- Closes a planet carrier from behind, in a robot's joint motor. It carries one output bearing and one rotor bearing.
- Datum: the plane where it meets the hub's posts, and the axis; depths rearwards.
- Hub: three posts at 60°, 180° and 300°, turned to 27.8 mm across for 1.7 mm before the datum, with M3 threads at radius 11.4.
- Planet pins: 4 mm, radius 9.6, at 0°, 120° and 240°, reaching depth 3.3. Planets of 14.8 mm turn on them, to 0.35 mm before the datum; a washer 10 mm across and 0.3 mm thick lies between each planet and the plate.
- Output bearing: 30 × 37 × 4, depth 0 to 4. Its inner ring is pressed on the plate; its outer ring is pushed dry into the housing's J6 seat, and draws out again.
- Rotor bearing: 10 outside, 3 wide, depth 0.5 to 3.5, fitted from behind.
- Rotor disc: turns eight times faster, at depth 4.9; its 9 mm hub reaches forward to 3.9.
- Loads: 260 N a pin, 460 N on the output bearing, 225 N axially.
- Both bearings must come out with it for repair. Greased inside.
- Yearly need: 1,500.

The two bearings and the pins must run true to the hub, so the centring register and the output journal are turned in one chucking. The rotor bearing's seat opens rearwards and needs a second one, clocked on the journal: its position zone is 0.02 mm, and that of the pin holes 0.015 mm. The material is 7075-T6: a pin's 260 N over 2.6 mm of full contact is 25 MPa.

The register is a rim 1 mm thick and 1.5 mm deep that fits round the posts. It is milled away where the planets turn. The pin holes are 4.03 mm, so the plate slides over pins that the hub holds.

The plate is 4.6 mm thick, which leaves 0.3 mm to the rotor disc; the M3 heads therefore have to be countersunk. Its last 0.6 mm widens to 32 mm and holds the output bearing's inner ring. A 0.5 mm lip stops the rotor bearing forwards, and retaining compound holds it in its seat. The seat is drawn 10.02 mm, but must be made 10 H7, which is 10.015 mm at most.

Three M2.5 threads take a puller that draws the plate off with both bearings. They are 3 mm deep and blind, so grease does not pass through them.

CAD program (CadQuery, mm):

```python
"""Rear carrier.

z runs along the axis toward the hub. The brief's datum is the plane z = -14.3, and its depths run toward -z.
"""

from math import cos, radians, sin
import cadquery as cq

EDGE = 0.3
POST_ANGLES = (60, 180, 300)
PLANET_ANGLES = (0, 120, 240)
MAIN_BEARING = (30, 37, 4)
REAR_BEARING = (6, 10, 3)
FIT = 0.005  # radial. Thin rings bear no more: the output bearing's journal is k5, the rotor bearing's seat H7
JOURNAL_R, ABUT_R, CARRIER_R = MAIN_BEARING[0] / 2 + FIT, 16, 14.9
REAR_SEAT_R = REAR_BEARING[1] / 2 + 2 * FIT
LIP_T = 0.6
LIP_REAR_T = 0.5
LIP_REAR_R = 4.4
POST_Z = -14.3
TUBE_Z = POST_Z - MAIN_BEARING[2]
CARRIER_Z = TUBE_Z - LIP_T
PLANET_ROOM_R = 8
POST_SCREW_R = 11.4
POST_CLEAR, POST_SINK = 3.4, 6.8
REGISTER_R, REGISTER_Z = 13.9, -12.8  # the rear carrier's rim centres on the posts, H7/g6; the pins clock it
PULL_R, PULL_ANGLES, PULL_THREAD, PULL_DEPTH = 12, (22, 142, 262), 2.5, 3  # for a puller, which draws the rear carrier with both its bearings; blind, to keep the grease in
PIN_D = 4
PIN_PLAY = 0.03
PIN_MOUTH = 4.6
MODULE = 0.4
SUN_TEETH = 12
PLANET_TEETH = 36
ORBIT_R = MODULE * (SUN_TEETH + PLANET_TEETH) / 2
PITCH = {2: 0.4, 2.5: 0.45, 3: 0.5, 4: 0.7}  # ISO coarse threads
CARRIER_OUTSIDE = [
    (CARRIER_R - EDGE, REGISTER_Z),
    (CARRIER_R, REGISTER_Z - EDGE),
    (CARRIER_R, POST_Z + 0.5),
    (JOURNAL_R, POST_Z),
    (JOURNAL_R, TUBE_Z),
    (ABUT_R, TUBE_Z),
    (ABUT_R, CARRIER_Z),
]
CARRIER_BORE = [
    (REAR_SEAT_R + EDGE, CARRIER_Z),
    (REAR_SEAT_R, CARRIER_Z + EDGE),
    (REAR_SEAT_R, POST_Z - LIP_REAR_T),
    (LIP_REAR_R, POST_Z - LIP_REAR_T),
    (LIP_REAR_R, POST_Z),
]
CARRIER_REGISTER = [
    (REGISTER_R + 2 * FIT + EDGE, REGISTER_Z),
    (REGISTER_R + 2 * FIT, REGISTER_Z - EDGE),
    (REGISTER_R + 2 * FIT, POST_Z),
]


def polar(r, angle):
    return (r * cos(radians(angle)), r * sin(radians(angle)))


def circle_of(r, angles):
    return [polar(r, a) for a in angles]


def drilled_depth(d, depth):
    """How deep a blind thread of that depth is drilled."""
    return depth + 1.5 * PITCH[d] + 0.1


def from_rear(r, angles):
    """Points on the rear face, where the angles run the other way."""
    return circle_of(r, [-a for a in angles])


front = cq.Workplane("XY", origin=(0, 0, POST_Z))
rear = cq.Workplane(cq.Plane(origin=(0, 0, CARRIER_Z), xDir=(1, 0, 0), normal=(0, 0, -1)))

carrier = (
    cq.Workplane("XZ")
    .polyline([*CARRIER_OUTSIDE, *CARRIER_BORE, *CARRIER_REGISTER[::-1]])
    .close()
    .revolve(360, (0, 0, 0), (0, 1, 0))
)

# room for the planets, and their pins' holes
for point in circle_of(ORBIT_R, PLANET_ANGLES):
    carrier = carrier.cut(front.moveTo(*point).circle(PLANET_ROOM_R).extrude(REGISTER_Z - POST_Z))
carrier = (
    carrier.copyWorkplane(front)
    .pushPoints(circle_of(ORBIT_R, PLANET_ANGLES))
    .cskHole(PIN_D + PIN_PLAY, PIN_MOUTH, 90)
)

# the posts' screws
carrier = (
    carrier.copyWorkplane(rear)
    .pushPoints(from_rear(POST_SCREW_R, POST_ANGLES))
    .cskHole(POST_CLEAR, POST_SINK, 90)
)

# the puller's blind threads and their core holes
for d, depth in (
    (PULL_THREAD, PULL_DEPTH),
    (PULL_THREAD - PITCH[PULL_THREAD], drilled_depth(PULL_THREAD, PULL_DEPTH)),
):
    carrier = (
        carrier.copyWorkplane(rear)
        .pushPoints(from_rear(PULL_R, PULL_ANGLES))
        .circle(d / 2)
        .cutBlind(-depth)
    )

result = carrier
```
